- A piece under a robot sweeper that gathers dirt the brushes leave and leads it to the suction mouth.
- Heights from the floor; x forward from the robot's centre.
- Mouth: 26 mm wide, x 4.5 to 10.
- It is held by the robot's floor plate, z 8 to 9.4, which can have a slot of any outline.
- A bin well closes the space above at z 11.2.
- A mop cloth starts at x −9.
- The robot weighs 0.24 kg and pulls with only 0.45 N, so this piece must hardly drag on a flat floor, yet give way to bumps.
- Sand, hair, dry floors.
- 100,000 a year.

With 0.45 N of pull to spend, the lip may not press on the floor. It ends 0.5 mm above it and is moulded in TPE, so it bends over a bump.

It runs straight for 28 mm behind the 26 mm mouth. At each end a 16 mm wing sweeps forward at 48°, so dirt met beside the mouth slides inward as the robot advances.

The blade is about 1.3 mm thick at the floor plate and thins downward by 2° a side, which helps it out of the mould and leaves the tip softest. A head 3 mm wide lies on the plate and rises to z 11.2. The bin well above traps it there, so it drops into its slot from above and needs no glue or screws.

The part in OpenSCAD (millimetres):

```openscad
// Scraper.

$fn = 96;

WALL = 1.4;
FLOOR_Z = 8;
FLOOR_TOP = FLOOR_Z + WALL;
SCRAPER_X = 0.3;
SCRAPER_W = 28;
SCRAPER_T = 1.3;
SCRAPER_Z = 0.5;
WING_L = 16;
WING_ANGLE = 48;  // the wings lead dirt to the mouth
BEND_R = 4;  // along the middle of the band
BIN_FLOOR_Z = 12.2;
BIN_WALL = 1;

// How far a drafted wall moves over that height.
function lean(height, angle) = height * tan(angle);

function polar(r, angle) = [r * cos(angle), r * sin(angle)];

// A band along the scraper: straight behind the mouth, with a wing swept forward at each end.
function scraper_outline(half, longer = 0) =
    let (
        turn = 90 - WING_ANGLE,
        steps = ceil($fn * turn / 360),
        knee = [SCRAPER_X, SCRAPER_W / 2],
        across = polar(half, WING_ANGLE - 90),
        end = knee + polar(WING_L + longer, WING_ANGLE),
        centre = knee + [BEND_R, -lean(BEND_R, turn / 2)],
        left = [
            for (i = [0 : steps]) centre + polar(BEND_R - half, 180 - turn * i / steps),
            end + across,
            end - across,
            for (i = [steps : -1 : 0]) centre + polar(BEND_R + half, 180 - turn * i / steps)
        ]
    )
    concat(left, [for (i = [len(left) - 1 : -1 : 0]) [left[i].x, -left[i].y]]);

// The band at z0, drawn out to z1 and narrowing by the draft.
module drafted_band(half, longer, z0, z1, angle) {
    inset = lean(abs(z1 - z0), angle);
    wide = [for (p = scraper_outline(half, longer)) [p.x, p.y, z0]];
    narrow = [for (p = scraper_outline(half - inset, longer - inset)) [p.x, p.y, z1]];
    n = len(wide);

    polyhedron(
        points = z1 > z0 ? concat(wide, narrow) : concat(narrow, wide),
        faces = [
            [for (i = [0 : n - 1]) i],
            [for (i = [n - 1 : -1 : 0]) n + i],
            for (i = [0 : n - 1]) [i, n + i, n + (i + 1) % n],
            for (i = [0 : n - 1]) [i, n + (i + 1) % n, (i + 1) % n]
        ]
    );
}

module scraper() {
    union() {
        drafted_band(SCRAPER_T / 2 + 0.02, 0, FLOOR_TOP, SCRAPER_Z, 2);
        drafted_band(1.5, 1, FLOOR_TOP, BIN_FLOOR_Z - BIN_WALL, 2);
    }
}

scraper();
```
